- Closes the gear room of a small steering servo, holds the output's upper bearing and mounts the servo in a car.
- Datum: the joint face and the output axis, which is 5.65 mm from one end of the 20 x 11.3 case.
- Car: two M2 screws 24.6 apart, centred on the case; mounting face at 0.5.
- Ball bearing 5 x 8 x 2, lower face at 6.15. The shaft through it is Ø4.99; the steering arm turns above 9.
- Gear pin 5.5 from the output: bush 2 x 1.2 with a 0.2 flange, lower face at 5.95.
- Output wheel Ø8.55, from 4.25 to 5.8, with a stop lug reaching 4.78 from the axis. At mid-travel the lug points away from the pin; its ends are 0.8 mm rounds, centred 4.1 from the axis and 5° to each side of its middle. It must stop at 70° each way. Other wheels, up to Ø9.24, turn below 3.75; a Ø3.45 pinion on the pin reaches 5.8.
- A rim on the frame, 18.66 x 9.96 with corners cut by 3, and 0.9 high, locates the cover; four M1.2 screws come from below at ±8.6, ±4.25 from the middle, and reach up to 2.1.
- Loads: 50 N on the bearing, 14.7 N sideways at 11.25 above the mounting face.
- Nothing under M1.6 can be tapped. 5,000 a year.

Bearing seat, pin seat and register must agree within 0.02 mm, so they are cut from below in one clamping, in 6061-T6. Milling also spares a casting tool.

The bearing's seat is 7.99 mm for a light press. Above it, a Ø7 relief 0.1 mm deep keeps the inner ring from rubbing, and a 5.3 mm hole lets the shaft out. The gear room steps in with the train: full width below, then a 4.4 mm radius round the output wheel and 2.1 mm round the pin. A curved track, out to a radius of 4.9 mm, stops the lug. It leaves a 0.65 mm wall in the boss.

The ears are 6.6 mm wide and 1.25 thick. A crosswise pull twists each with 14.7 x 11.25 / 2 = 83 N mm. That makes 83 / (0.29 x 6.6 x 1.25²) = 28 MPa in shear, which 6061-T6 takes easily.

The screws roll their own threads in 1.05 mm pilot holes.

The model, in CadQuery:

```python
"""Top cover. The origin is the middle of the servo's underside, so the joint face is at z = 12.5 and the output axis at x = 4.35."""

import math
import cadquery as cq

CASE_L, CASE_W, CASE_H, CORNER_R = 20, 11.3, 21.25, 0.5
TOP_SEAM = 12.5
SHOULDER_Z = 17.55
OUT_X = CASE_L / 2 - CASE_W / 2
BOSS_R, NOSE_R, NOSE_X, WAIST_R = 5.55, 3.35, -1.35, 4
CROWN_R, CROWN_NOSE_R, CROWN_NOSE_X = 5.15, 2.35, -1.5  # the teardrop that the boss's chamfer leaves flat
SHOULDER_FLAT = [(-9.35, 4.9, 0.7), (5.2, 5.9, 3), (9.35, 4.85, 0.6), (10.1, 0.3, 0.5)]  # x, y, radius: inner edge of the tapered chamfers
SPLINE_HOLE = 5.3
EAR_Z, EAR_T, EAR_SPAN, EAR_W, EAR_R, EAR_BLEND, EAR_ROOT_R = 13, 1.25, 28.4, 6.6, 1.3, 1.8, 0.5
EAR_PITCH, EAR_HOLE = 24.6, 2.3  # for two M2 screws
WALL = 0.65
POCKET_R = 1.6
ROOM_CUT = 3
ROOF_Z, CEILING_Z = 16.8, 18.65  # gear room under the shoulder and in the boss
LEAD_IN = 0.3
SCREW_X = 8.6
SCREW_Y = 4.25
SCREW_PILOT, SCREW_PILOT_DEPTH = 1.05, 2.9  # the screws roll their own thread, as the smallest tap is M1.6
SCREWS = [(sx * SCREW_X, sy * SCREW_Y) for sx in (-1, 1) for sy in (-1, 1)]
MESHES = [(0.15, 11, 44, 0.4), (0.2, 10, 45, 0.4), (0.2, 13, 42, 0.4), (0.25, 11, 33, 0.4)]
CENTRES = [module * (small + large) / 2 for module, small, large, _ in MESHES]
PIN_X = OUT_X - CENTRES[3]
PIN_D = 1
PIN_SEAT_DEPTH = 1.1
PIN_BUSH = (PIN_D, 2, 1.2, 2.4, 0.2)
LUG_ANGLE = 5
STOP_ANGLE = 70
GEAR_ROOM_R, PINION_ROOM_R, TRACK_R, TRACK_END_R = 4.4, 2.1, 4.9, 0.8
BEARING_D = 8
BEARING_W = 2
BEARING_RELIEF_D = 7
BEARING_RELIEF = 0.1
BEARING_SEAT = BEARING_D - 0.01
DRILL_POINT = math.tan(math.radians(90 - 118 / 2)) / 2  # height of a drill's point, in diameters


def level(z):
    return cq.Workplane("XY", origin=(0, 0, z))


def both_sides(half):
    return [(x, -y, r) for x, y, r in half] + half[::-1]


def symmetric(z, half):
    """An outline from its corners (x, y, radius) on the +y side, left to right."""
    corners = both_sides(half)
    points = [cq.Vector(x, y) for x, y, _ in corners]
    arcs = []
    for i, (_, _, r) in enumerate(corners):
        p = points[i]
        u = (points[i - 1] - p).normalized()
        v = (points[(i + 1) % len(points)] - p).normalized()
        angle = u.getAngle(v) / 2
        setback = r / math.tan(angle)
        middle = p + (u + v).normalized() * (r / math.sin(angle) - r)
        arcs.append((p + u * setback, middle, p + v * setback))
    outline = level(z).moveTo(arcs[-1][2].x, arcs[-1][2].y)
    for start, middle, end in arcs:
        outline = outline.lineTo(start.x, start.y).threePointArc((middle.x, middle.y), (end.x, end.y))
    return outline.close()


def case_outline(z):
    return symmetric(z, [(-CASE_L / 2, CASE_W / 2, CORNER_R), (CASE_L / 2, CASE_W / 2, CORNER_R)])


def octagon(width, cut):
    """A room between the end walls, with its corners cut off at 45 degrees."""
    x, y, r = CASE_L / 2 - WALL, width / 2, POCKET_R
    return [(-x, y - cut, r), (cut - x, y, r), (x - cut, y, r), (x, y - cut, r)]


def room_outline(z):
    return symmetric(z, octagon(CASE_W - 2 * WALL, ROOM_CUT))


def ear_outline(z):
    """Both ears, blended into the end faces."""
    root, tip, side = CASE_L / 2, EAR_SPAN / 2, EAR_W / 2
    half = [(root, CASE_W / 2, CORNER_R), (root, side, EAR_BLEND), (tip, side, EAR_R)]
    return symmetric(z, [(-x, y, r) for x, y, r in half[::-1]] + half)


def boss_outline(z):
    """Two circles, joined by a hollow blend on each side."""
    apart, far, near = OUT_X - NOSE_X, BOSS_R + WAIST_R, NOSE_R + WAIST_R
    along = (near**2 - far**2 + apart**2) / (2 * apart)
    blend, nose, out = cq.Vector(NOSE_X + along, math.sqrt(near**2 - along**2)), cq.Vector(NOSE_X, 0), cq.Vector(OUT_X, 0)
    a, b = nose + (blend - nose) * (NOSE_R / near), out + (blend - out) * (BOSS_R / far)
    waist = blend + (a + b - blend * 2).normalized() * WAIST_R
    return (
        level(z)
        .moveTo(a.x, a.y)
        .threePointArc((NOSE_X - NOSE_R, 0), (a.x, -a.y))
        .threePointArc((waist.x, -waist.y), (b.x, -b.y))
        .threePointArc((OUT_X + BOSS_R, 0), (b.x, b.y))
        .threePointArc((waist.x, waist.y), (a.x, a.y))
        .close()
    )


def crown_outline(z):
    lean = math.asin((CROWN_R - CROWN_NOSE_R) / (OUT_X - CROWN_NOSE_X))
    a, b = [cq.Vector(x - r * math.sin(lean), r * math.cos(lean)) for x, r in ((CROWN_NOSE_X, CROWN_NOSE_R), (OUT_X, CROWN_R))]
    return (
        level(z)
        .moveTo(a.x, a.y)
        .threePointArc((CROWN_NOSE_X - CROWN_NOSE_R, 0), (a.x, -a.y))
        .lineTo(b.x, -b.y)
        .threePointArc((OUT_X + CROWN_R, 0), (b.x, b.y))
        .close()
    )


def track_outline(z):
    """The curved track of the stop lug. The lug is a short length of it, so its flanks bear fully on the track's ends."""
    angle = math.radians(STOP_ANGLE + LUG_ANGLE)
    c, s = math.cos(angle), math.sin(angle)
    middle, inner = TRACK_R - TRACK_END_R, TRACK_R - 2 * TRACK_END_R
    end_x, end_y = middle * c - TRACK_END_R * s, middle * s + TRACK_END_R * c
    return (
        cq.Workplane("XY", origin=(OUT_X, 0, z))
        .moveTo(TRACK_R * c, -TRACK_R * s)
        .threePointArc((TRACK_R, 0), (TRACK_R * c, TRACK_R * s))
        .threePointArc((end_x, end_y), (inner * c, inner * s))
        .threePointArc((inner, 0), (inner * c, -inner * s))
        .threePointArc((end_x, -end_y), (TRACK_R * c, -TRACK_R * s))
        .close()
    )


def flared(outline, height):
    """A solid that widens at 45 degrees, down from its outline."""
    top = outline.val()
    foot = top.offset2D(height, "intersection")[0].moved(cq.Location((0, 0, -height)))
    return cq.Workplane(obj=cq.Solid.makeLoft([top, foot], True))


def drilled(d, depth):
    """A blind hole along +z, with the drill's point."""
    return (
        cq.Workplane("XZ")
        .polyline([(0, 0), (d / 2, 0), (d / 2, depth), (0, depth + DRILL_POINT * d)])
        .close()
        .revolve(360, (0, 0), (0, 1))
    )


boss = boss_outline(SHOULDER_Z).extrude(CASE_H - SHOULDER_Z).intersect(flared(crown_outline(CASE_H), CASE_H - SHOULDER_Z))

ear_top, root = EAR_Z + EAR_T, CASE_L / 2
hollow = EAR_ROOT_R * (1 - math.sqrt(0.5))
ears = (
    cq.Workplane("XZ")
    .moveTo(root + EAR_ROOT_R, ear_top)
    .lineTo(EAR_SPAN, ear_top)
    .lineTo(EAR_SPAN, EAR_Z)
    .lineTo(0, EAR_Z)
    .lineTo(0, ear_top + EAR_ROOT_R)
    .lineTo(root, ear_top + EAR_ROOT_R)
    .threePointArc((root + hollow, ear_top + hollow), (root + EAR_ROOT_R, ear_top))
    .close()
    .extrude(CASE_W, both=True)
    .mirror("YZ", union=True)
    .intersect(ear_outline(0).extrude(SHOULDER_Z))
    .cut(level(0).pushPoints([(-EAR_PITCH / 2, 0), (EAR_PITCH / 2, 0)]).circle(EAR_HOLE / 2).extrude(SHOULDER_Z))
)

cover = (
    case_outline(TOP_SEAM)
    .extrude(SHOULDER_Z - TOP_SEAM)
    .intersect(flared(symmetric(SHOULDER_Z, SHOULDER_FLAT), SHOULDER_Z - TOP_SEAM))
    .union(boss)
    .union(ears)
)

# gear rooms and the stop lug's track
cover = cover.cut(room_outline(TOP_SEAM).extrude(ROOF_Z - TOP_SEAM))
for x, r in ((OUT_X, GEAR_ROOM_R), (PIN_X, PINION_ROOM_R)):
    cover = cover.cut(level(ROOF_Z).center(x, 0).circle(r).extrude(CEILING_Z - ROOF_Z))
cover = cover.cut(track_outline(ROOF_Z).extrude(CEILING_Z - ROOF_Z))

# bearing seat, relieved over the inner ring
bearing_seat = (
    cq.Workplane("XZ", origin=(OUT_X, 0, CEILING_Z))
    .polyline([
        (0, 0),
        (BEARING_SEAT / 2 + LEAD_IN, 0),
        (BEARING_SEAT / 2, LEAD_IN),
        (BEARING_SEAT / 2, BEARING_W),
        (BEARING_RELIEF_D / 2, BEARING_W),
        (BEARING_RELIEF_D / 2, BEARING_W + BEARING_RELIEF),
        (SPLINE_HOLE / 2, BEARING_W + BEARING_RELIEF),
        (SPLINE_HOLE / 2, CASE_H),
        (0, CASE_H),
    ])
    .close()
    .revolve(360, (0, 0), (0, 1))
)
cover = cover.cut(bearing_seat)

# seat of the gear pin's bush, which has the lead-in
cover = cover.cut(level(CEILING_Z).center(PIN_X, 0).circle(PIN_BUSH[1] / 2).extrude(PIN_SEAT_DEPTH))

for x, y in SCREWS:
    cover = cover.cut(drilled(SCREW_PILOT, SCREW_PILOT_DEPTH).translate((x, y, TOP_SEAM)))

result = cover
```
